This part carries the left footpeg, gear lever and heel guard of a racing motorcycle on the frame; 300 are needed a year, for use in rain. From the lower frame bolt at the frame's face (rearward, up, outboard), the M8 frame threads are at 0, 0 and 38, 75 mm, each for a socket head bolt on a wedge lock washer pair 13.5 mm across and 2 mm thick, and the peg's axis is at 138, 21; the peg's 19.4 mm nose has two upright flats 15.9 mm apart, its end face bears 6 mm outboard under an M10 bolt from inboard, a 28 mm shim on it bears at 11 mm, and a 31 mm lever hub turns from 12.1 mm outward. The guard takes M6 screws at 70.9, 81.1 and 118.8, 55.2, on faces 8 mm outboard, and the rider puts 1,500 N down on the peg, 77.5 mm outboard.

The load acts well outboard, so besides carrying 1,500 N back to the bolts this part is twisted by 1,500 x 71.5 mm = 107 Nm. That calls for a strong alloy and full depth: 7075-T6, milled from plate to 12 mm, then clear anodised.

Two 16 mm arms run from the frame bolts to the peg, the upper in tension (about 2.5 kN) and the lower in compression. An 11 mm strut ties them, and the window between saves mass. Flutes 3 mm deep lighten the outboard face but leave the edges at full depth.

The peg's seat is 5 mm deep with two flats 16 mm apart, so the peg cannot turn. A 1 mm relief round it gives the shim its face and the hub room to swing. Counterbores 8 mm deep sink most of each frame bolt's head and leave 4 mm to clamp. Two lugs, 8 mm thick and tapped M6, carry the guard.

The model, in FreeCAD:

```python
"""Left hanger."""

from math import acos, atan2, cos, degrees, hypot, pi, sin

import FreeCAD as App
import Part
from FreeCAD import Vector


def along(start, end):
    """A place at start whose x axis points at end."""
    angle = degrees(atan2(end.y - start.y, end.x - start.x))
    return App.Placement(start, App.Rotation(Vector(0, 0, 1), angle))


def shift(x, y):
    return App.Placement(Vector(x, y, 0), App.Rotation())


EDGE = 0.7  # chamfer on milled outlines
M8_CLEAR = 8.5
M10_CLEAR = 10.5
LOWER, UPPER, PEG = Vector(0, 0, 0), Vector(38, 75, 0), Vector(138, 21, 0)
HANGER_T, BOSS_R, PEG_BOSS_R = 12, 10, 16
ARM_W, WEB_R, CROTCH_R = 16, 4, 5.5
STRUT_W, STRUT_OFFSET = 11, 24
CBORE_D, CBORE_DEPTH = 15, 8  # for M8 socket heads, ISO 4762
FLUTE_W, FLUTE_DEPTH, FLUTE_R = 9.5, 3, 3.97
RELIEF = [(0, 0, 20), (-23.5, 17, -7), (-26, 2.5, 7.5), (-26, -20, 7.5)]  # round the peg: room for the lever's hub, with a root of FLUTE_R
RELIEF_DEPTH, SEAT_DEPTH = 1, 5  # the seat takes the peg's nose
LOWER_ARM = along(LOWER, PEG) * shift(0, ARM_W / 2 - BOSS_R)
UPPER_ARM = along(UPPER, PEG) * shift(0, BOSS_R - ARM_W / 2)
FLUTES = [
    (LOWER_ARM * shift(24, 0), 17.5),
    (LOWER_ARM * shift(75, 0), 52),
    (UPPER_ARM * shift(72, 1), 32),
]  # middle, length
LUG_R, LUG_T, LUG_H = 7, 8, 19
LUGS = (26, 80.5)  # along the upper arm
NOSE_D = 19.5
NOSE_W = 16
NOSE_R = 3.5


def belt(circles):
    """The face inside a belt that runs anticlockwise round circles (x, y, r)."""
    def point(circle, angle):
        x, y, r = circle
        return Vector(x + r * cos(angle), y + r * sin(angle), 0)

    following = circles[1:] + circles[:1]
    outs = []
    for (x0, y0, r0), (x1, y1, r1) in zip(circles, following):
        outs.append(atan2(y1 - y0, x1 - x0) - acos((r0 - r1) / hypot(x1 - x0, y1 - y0)))
    edges = []
    for circle, other, before, after in zip(circles, following, outs[-1:] + outs[:-1], outs):
        turn = (after - before) % (2 * pi)
        if circle[2] < 0:  # the belt passes this circle on its other side
            turn -= 2 * pi
        arc = Part.Arc(point(circle, before), point(circle, before + turn / 2), point(circle, after))
        line = Part.LineSegment(point(circle, after), point(other, after))
        edges += [arc.toShape(), line.toShape()]
    return Part.Face(Part.Wire(edges))


def corners(body):
    """The upright edges at which an outline has a kink."""
    def upright(edge):
        return isinstance(edge.Curve, Part.Line) and abs(edge.tangentAt(edge.FirstParameter).z) > 0.9999

    def kinked(edge):
        middle = edge.CenterOfMass
        normals = [
            f.normalAt(*f.Surface.parameter(middle))
            for f in body.ancestorsOfType(edge, Part.Face)
        ]
        return normals[0].cross(normals[-1]).Length > 0.02

    return [e for e in body.Edges if upright(e) and kinked(e)]


def bottom_edges(body):
    return min(body.Faces, key=lambda f: f.CenterOfMass.z).Edges


def top_edges(body):
    return max(body.Faces, key=lambda f: f.CenterOfMass.z).Edges


def truss(thickness):
    lower_l, upper_l = (PEG - LOWER).Length, (PEG - UPPER).Length
    strut_l = UPPER.Length - ARM_W
    strut = along(LOWER, UPPER) * shift(ARM_W, -STRUT_OFFSET)
    parts = []
    for place, length, width in (
        (LOWER_ARM, lower_l, ARM_W),
        (UPPER_ARM, upper_l, ARM_W),
        (strut, strut_l, STRUT_W),
    ):
        bar = Part.makeBox(length, width, thickness, Vector(0, -width / 2, 0))
        bar.Placement = place
        parts.append(bar)
    # each boss has its seam inside an arm
    for place, radius in (
        (along(LOWER, PEG), BOSS_R),
        (along(UPPER, PEG), BOSS_R),
        (along(PEG, LOWER), PEG_BOSS_R),
    ):
        boss = Part.makeCylinder(radius, thickness)
        boss.Placement = place
        parts.append(boss)
    body = parts[0].multiFuse(parts[1:]).removeSplitter()
    # the crotch, where the arms meet beside the peg
    crotch = Vector(119.4, 24.2, thickness / 2)
    edge = min(body.Edges, key=lambda e: e.CenterOfMass.distanceToPoint(crotch))
    body = body.makeFillet(CROTCH_R, [edge])
    return body.makeFillet(WEB_R, corners(body))


def pocket(outline, depth, root_r):
    """What a round-nosed cutter takes out, with the outline on its floor."""
    body = outline.extrude(Vector(0, 0, depth + root_r))
    return body.makeFillet(root_r, bottom_edges(body))


# The truss with thinner lugs on it
lugs = []
for s in LUGS:
    lug = belt([(s, 0, LUG_R), (s, LUG_H, LUG_R)]).extrude(Vector(0, 0, LUG_T))
    lug.Placement = UPPER_ARM
    lugs.append(lug)
body = truss(LUG_T).multiFuse(lugs).removeSplitter()
body = body.makeFillet(WEB_R, corners(body))
body = body.makeChamfer(EDGE, bottom_edges(body))
full_depth = truss(HANGER_T - LUG_T)
full_depth = full_depth.makeChamfer(EDGE, top_edges(full_depth))
body = body.fuse(full_depth.translated(Vector(0, 0, LUG_T))).removeSplitter()

relief = pocket(belt(RELIEF), RELIEF_DEPTH, FLUTE_R)
body = body.cut(relief.translated(Vector(PEG.x, PEG.y, HANGER_T - RELIEF_DEPTH)))
for place, length in FLUTES:
    outline = belt([(-length / 2, 0, FLUTE_W / 2), (length / 2, 0, FLUTE_W / 2)])
    flute = pocket(outline, FLUTE_DEPTH, FLUTE_R)
    flute.Placement = place
    body = body.cut(flute.translated(Vector(0, 0, HANGER_T - FLUTE_DEPTH)))

seat_floor = Vector(PEG.x, PEG.y, HANGER_T - RELIEF_DEPTH - SEAT_DEPTH)
nose = Part.makeCylinder(NOSE_D / 2, RELIEF_DEPTH + SEAT_DEPTH, seat_floor).common(
    Part.makeBox(
        NOSE_W, 2 * NOSE_D, RELIEF_DEPTH + SEAT_DEPTH,
        seat_floor - Vector(NOSE_W / 2, NOSE_D, 0),
    )
)
nose = nose.makeFillet(NOSE_R, corners(nose))
body = body.cut(nose)

for centre in (LOWER, UPPER):
    body = body.cut(Part.makeCylinder(M8_CLEAR / 2, HANGER_T, centre))
    cbore_floor = centre + Vector(0, 0, HANGER_T - CBORE_DEPTH)
    body = body.cut(Part.makeCylinder(CBORE_D / 2, CBORE_DEPTH, cbore_floor))
body = body.cut(Part.makeCylinder(M10_CLEAR / 2, HANGER_T, PEG))
for s in LUGS:
    centre = UPPER_ARM.multVec(Vector(s, LUG_H, 0))
    body = body.cut(Part.makeCylinder(6 / 2, HANGER_T, centre))

result = body.removeSplitter()
Part.show(result)
```
